- Four of these clamp the housings of a servo motor against its front flange; 120,000 a year.
- Datum: rear face of the stack. A spring washer, 3.2 x 6 x 0.4, lies on it under the head.
- The screw passes 106 mm of aluminium through 3.4 mm holes, then enters an M3 x 0.5 thread in aluminium, 9 mm long and open at the mounting face. It must not stick out there.
- A cover closes over the head: 4 mm of height above the datum, 3.6 mm of radius.
- Working load about 100 N each; clamping force about 2 kN.
- The stack warms by 67 K and grows more than steel.
- It is driven from behind, by machine. Damp air.

No stock M3 screw is this long, and 120,000 a year pays for heading and thread rolling. The steel is 23MnB4, tempered to class 8.8 and plated.

The length under the head is 114.5 mm. With the washer, the tip stops 0.9 mm short of the mounting face, and about 7.7 mm of full thread sits in the aluminium, 2.6 diameters. The thread is 12 mm long and is rolled up from a 2.68 mm shank, which is its pitch diameter, so the long shank needs no second size.

That slim shank also helps when hot. At 2 kN it stretches about 0.18 mm, and the stack outgrows it by about 0.07, so the force rises to 2.8 kN at most. On 5.03 mm² of thread that is 557 MPa, under the 640 MPa yield.

The pan head is 5.6 across and 2.4 high. On its washer it reaches 2.8 mm, inside the 4 mm allowed. The cross recess is 1.6 deep, since ISO 7045 has the driver sink in by 1.4 to 1.8 at M3. A recess of 1.3 would miss that by at least 0.1, and the bit might slip out. Beneath the recess 0.8 mm of head is left.

The model, in CadQuery:

```python
"""Tie screw. Pan head and cross recess as ISO 7045; the thread is rolled up from a shank of its pitch diameter.

Z = 0 is the underside of the head, 0.4 mm above the brief's datum, since the washer lies between; the shank points to -Z.
"""

import cadquery as cq

M2 = 2
M3 = 3
PAN_HEAD = {M2: (4, 1.6), M3: (5.6, 2.4)}
TIE_L, TIE_THREAD_L, TIE_SHANK_D, TIE_CROWN, TIE_RECESS = 114.5, 12, 2.68, 1.2, 1.6  # thread and shank


def cross_recess():
    a, b = M3 / 2, M3 / 8
    quarter = [(a, -b), (a, b), (b, b)]
    return [(x * c - y * s, x * s + y * c) for c, s in ((1, 0), (0, 1), (-1, 0), (0, -1)) for x, y in quarter]


(across, high), shank, end = PAN_HEAD[M3], TIE_SHANK_D / 2, TIE_THREAD_L - TIE_L
screw = (
    cq.Workplane("XZ")
    .polyline([(0, -TIE_L), (shank - 0.2, -TIE_L), (M3 / 2, 0.4 - TIE_L), (M3 / 2, end), (shank, end), (shank, 0), (across / 2, 0), (across / 2, high), (0, high)])
    .close()
    .revolve(360, (0, 0, 0), (0, 1, 0))
    .faces(">Z")
    .edges()
    .fillet(TIE_CROWN)
)
recess = cq.Workplane("XY", origin=(0, 0, high)).polyline(cross_recess()).close().extrude(-TIE_RECESS)

result = screw.cut(recess)
```
